The pivot of a quadcopter's folding arm, 400,000 a year. It turns with the arm inside the chassis, and the arm must click home at both ends of 90°.

Datum: pivot axis, x outward from the body, z from the ground, mm; angles from +x with the arm open. The arm folds anticlockwise, seen from above.

- Chassis socket: 6.1 bore at z 14.45, widening 0.6° a side to its top face at z 24.
- Arm: 6.0 hole, z 12.4 to 13.4. Under it the arm is hollow down to z 6.8, and the leads come in there. Below, an opening from z 4 to 6.8 with flat sides 1.5 from the axis toward −60° and 1.95 toward 120°. A 1.4 screw enters 3 mm from below.
- A springy chassis finger at −x, z 24 to 25: nose 5.35 from the axis and 1.1 wide, flanks at 40°. It may bend 0.65.
- Two 0.7 leads pass from the arm to above the socket. Their plug is already on, and the pin goes in last, from above.

Load: 10 N down, 46.7 out. Rotor reaction: 3 mN m.

The pin is bearing, key, cable way and half of a catch. Moulded acetal suits all four: it slides well on the chassis and shrugs off repeated clicks.

The shank is 5.7 mm at its end and widens by 0.6 degrees a side, like the socket, so the clearance stays near 0.18 mm on the diameter along the whole bearing. Two unequal flats key it to the arm one way round, and a 1.1 mm pilot takes the screw.

A 1.7 mm groove runs open along the full length, so the pin slides down beside leads that are already in place. It costs strength: the section modulus falls to about 13 mm³, and 467 N mm gives 36 MPa, against roughly 60 for acetal.

The flange is 8.6 mm across and rests on the socket. Two lobes on it reach 6.0 mm from the axis and lift the finger by 0.65 mm. At each end a lobe's flank still overlaps the finger by 0.45 mm, which takes up play and pulls the arm against its stop.

The part in build123d (millimetres):

```python
"""Hinge pin A."""

import math
from build123d import *

WALL, DRAFT, RIB_DRAFT = 1.0, 1.0, 0.6
PILOT_D = 1.1
TIP_ROOM = 0.6
SHORT_SCREW = 4
LEAD_IN = 0.3
FOLD = 90
PIN_D = 5.7
PIN_END = 4
SOCKET_TOP = 24
PIN_FLANGE_R = 4.3
PIN_FLANGE_H = 1
PIN_FLATS, PIN_FLAT_H = (1.45, -1.9), 3
GROOVE_W, GROOVE_Z, GROOVE_ANGLE = 1.7, 8.5, 60  # the motor's leads lie in it; their plug goes up through the socket before the pin is put in
DETENT_R = 5.35
DETENT_LIFT = 0.65
DETENT_FLANK = 40
DETENT_NOSE = 1.1
DETENT_PRELOAD = 0.45  # so far a lobe holds the finger bent at each end of the fold, which takes up the hinge's play


def tan(degrees):
    return math.tan(math.radians(degrees))


def polar(radius, degrees, centre=(0, 0)):
    return centre[0] + radius * math.cos(math.radians(degrees)), centre[1] + radius * math.sin(math.radians(degrees))


def level(z):
    return Plane.XY.offset(z)


def post(d, root, tip, draft=DRAFT):
    """An upright boss or core pin: d across at its tip, and wider by the draft at its root."""
    way, high = math.copysign(1, tip - root), abs(tip - root)
    place = Plane((0, 0, root), x_dir=(1, 0, 0), z_dir=(0, 0, way))
    return Solid.make_cone(d / 2 + high * tan(draft), d / 2, high, place) if draft else Solid.make_cylinder(d / 2, high, place)


def rib(x0, x1, y0, y1, root, tip, draft=0.0):
    """An upright block, x0 to x1 by y0 to y1 at its tip, and wider by the draft at its root."""
    def ring(z, more):
        a, b, c, d = min(x0, x1) - more, max(x0, x1) + more, min(y0, y1) - more, max(y0, y1) + more
        return Wire.make_polygon([(a, c, z), (b, c, z), (b, d, z), (a, d, z)])
    if not draft:
        return Solid.extrude(Face(ring(root, 0)), (0, 0, tip - root))
    return Solid.make_loft([ring(root, abs(tip - root) * tan(draft)), ring(tip, 0)], ruled=True)


def pin_shank(more=0.0):
    """The hinge pin under its flange, grown by more; two unequal flats at its end key it to the arm's cover."""
    with BuildPart() as shank:
        add(post(PIN_D + 2 * more, SOCKET_TOP, PIN_END, RIB_DRAFT))
        for flat in PIN_FLATS:
            way = math.copysign(1, flat)
            add(rib(flat + way * more, way * PIN_D, -PIN_D, PIN_D, PIN_END - 1, PIN_END + PIN_FLAT_H, RIB_DRAFT).moved(Location((0, 0, 0), GROOVE_ANGLE)), mode=Mode.SUBTRACT)
    return shank.part


def wire_way():
    """The inner part of the groove along the hinge pin, which reaches its axis."""
    with BuildPart() as way:
        with BuildSketch(level(GROOVE_Z)):
            with Locations((GROOVE_W / 2 - 0.1, 0)):
                Circle(GROOVE_W / 2)
                Rectangle(PIN_FLATS[0] + 0.35 - GROOVE_W / 2, GROOVE_W, align=(Align.MIN, Align.CENTER))
        extrude(amount=SOCKET_TOP + 2 * PIN_FLANGE_H - GROOVE_Z, taper=-RIB_DRAFT)
    return way.part.moved(Location((0, 0, 0), GROOVE_ANGLE))


def make_hinge_pin_b():
    """The arm's journal. One lobe of its flange presses on the finger's flank when the arm is open, the other when it is folded."""
    flank = lambda out: (-DETENT_R - out, -DETENT_NOSE / 2 - (out - DETENT_PRELOAD) / tan(DETENT_FLANK))
    top, middle = SOCKET_TOP + PIN_FLANGE_H, 180 + FOLD / 2
    with BuildSketch() as lobes:
        Polygon((0, 0), flank(-2), flank(1), polar(DETENT_R + DETENT_LIFT, 195), polar(DETENT_R - 0.3, middle - 10), polar(DETENT_R - 0.3, middle), align=None)
        mirror(about=Plane.XZ.rotated((0, 0, middle)))
        Circle(DETENT_R + DETENT_LIFT, mode=Mode.INTERSECT)
    with BuildPart() as pin:
        add(pin_shank())
        chamfer(pin.edges().group_by(Axis.Z)[0], LEAD_IN)
        with BuildSketch(level(SOCKET_TOP)):
            Circle(PIN_FLANGE_R)
            add(lobes.sketch)
        extrude(amount=PIN_FLANGE_H)
        add(wire_way(), mode=Mode.SUBTRACT)
        add(rib(PIN_FLATS[0] + 0.15, PIN_D, -GROOVE_W / 2, GROOVE_W / 2, PIN_END, top, RIB_DRAFT).moved(Location((0, 0, 0), GROOVE_ANGLE)), mode=Mode.SUBTRACT)
        add(post(PILOT_D, PIN_END, PIN_END - WALL + SHORT_SCREW + TIP_ROOM, 0), mode=Mode.SUBTRACT)
    return pin.part


def ring(bore, outside, length):
    with BuildPart() as part:
        with BuildSketch():
            Circle(outside / 2)
            Circle(bore / 2, mode=Mode.SUBTRACT)
        extrude(amount=length)
    return part.part


result = mirror(make_hinge_pin_b(), Plane.XZ)
```
